- An encoder body rides on a motor shaft. This piece keeps it from turning, yet lets it move 0.3 along the shaft as the motor warms.
- Push on the encoder's bearings over that travel: below 1 N.
- Datum: shaft axis; all four seats lie in one plane.
- Encoder side: two round seats, 8 across, M3, at radius 44 and 135° and 315°.
- Motor side: two seats about 9 across, M4, at radius 44 and 45° and 225°.
- The encoder must be adjustable by at least 4° each way about the shaft, then locked.
- Free space: between the encoder's body at radius 35.3 and wires at radius 54. Three posts on the body reach out to radius 38.1 at 30°, 150° and 270°, and a block 21 wide reaches 39.5 at 180°.
- Little of the motor's heat should pass. 6,000 a year.

Soft along the axis and stiff about it is what a thin flat ring does. It is stamped in one stroke from hard 301 strip, 0.5 thick and 3 wide, at radius 44, where all four seats lie.

Between the seats run four arms, each about 57 long. As guided beams they give 4 x 12 x 190,000 x 0.031 / 57³ = 1.5 N/mm, so 0.3 of travel pushes with about 0.5 N. The bending stress is near 26 MPa, far below what hard strip bears. Turning the encoder would have to stretch or buckle the arms in their own plane, where they are much stiffer.

The encoder's seats get eyes 8 across with 3.2 holes. The motor's seats get curved slots, 4.5 wide, that let an M4 screw travel 5° each way. Fillets of 2 join eyes and slot pads to the ring. Four arms of 1.5 mm² in stainless steel also conduct little heat.

The part in FreeCAD (millimetres):

```python
"""Plate spring. A flat ring: two eyes hold the encoder's seats, and two slots, by which the encoder is adjusted about the shaft, lie on the motor's seats."""

import FreeCAD as App
import Part
from FreeCAD import Vector
from math import cos, hypot, radians, sin

BOSS_CIRCLE_R = 44
MOUNT_ANGLES = (45, 225)
EAR_ANGLES = (135, 315)
EAR_D = 8
SPRING_T, SPRING_W, SPRING_EYE, SPRING_SLOT, SPRING_HOLE, SPRING_SWING = 0.5, 3, 9, 4.5, 3.2, 5


def turned(point, angle):
    """A point of the XY plane, turned about Z."""
    c, s = cos(radians(angle)), sin(radians(angle))
    return Vector(point[0] * c - point[1] * s, point[0] * s + point[1] * c, 0)


def polar(r, angle):
    return turned((r, 0), angle)


def disc(r, point=Vector(0, 0, 0)):
    """A disc whose seam points along the first mount angle, so that it disappears inside the ring or an eye."""
    return Part.makeCylinder(r, SPRING_T).rotated(Vector(0, 0, 0), Vector(0, 0, 1), MOUNT_ANGLES[0]).translated(point)


def slot_arc(angle, width):
    """A round-ended slot along the boss circle."""
    start, end = angle - SPRING_SWING, angle + SPRING_SWING
    inner, outer = BOSS_CIRCLE_R - width / 2, BOSS_CIRCLE_R + width / 2
    arcs = [
        Part.Arc(polar(outer, start), polar(outer, angle), polar(outer, end)),
        Part.Arc(polar(outer, end), turned((BOSS_CIRCLE_R, width / 2), end), polar(inner, end)),
        Part.Arc(polar(inner, end), polar(inner, angle), polar(inner, start)),
        Part.Arc(polar(inner, start), turned((BOSS_CIRCLE_R, -width / 2), start), polar(outer, start)),
    ]
    return Part.Face(Part.Wire([arc.toShape() for arc in arcs])).extrude(Vector(0, 0, SPRING_T))


EAR_POINTS = [polar(BOSS_CIRCLE_R, a) for a in EAR_ANGLES]

ring = disc(BOSS_CIRCLE_R + SPRING_W / 2).cut(disc(BOSS_CIRCLE_R - SPRING_W / 2))
ears = [disc(EAR_D / 2, p) for p in EAR_POINTS]
eyes = [slot_arc(a, SPRING_EYE) for a in MOUNT_ANGLES]
part = ring.multiFuse(ears + eyes).removeSplitter()

# the upright edges where the ears and eyes meet the ring
corners = [
    e for e in part.Edges
    if e.BoundBox.ZLength > SPRING_T / 2
    and abs(abs(hypot(e.CenterOfMass.x, e.CenterOfMass.y) - BOSS_CIRCLE_R) - SPRING_W / 2) < 1e-4
]
part = part.makeFillet(2, corners)

for p in EAR_POINTS:
    part = part.cut(disc(SPRING_HOLE / 2, p))
for a in MOUNT_ANGLES:
    part = part.cut(slot_arc(a, SPRING_SLOT))

result = part
Part.show(result)
```
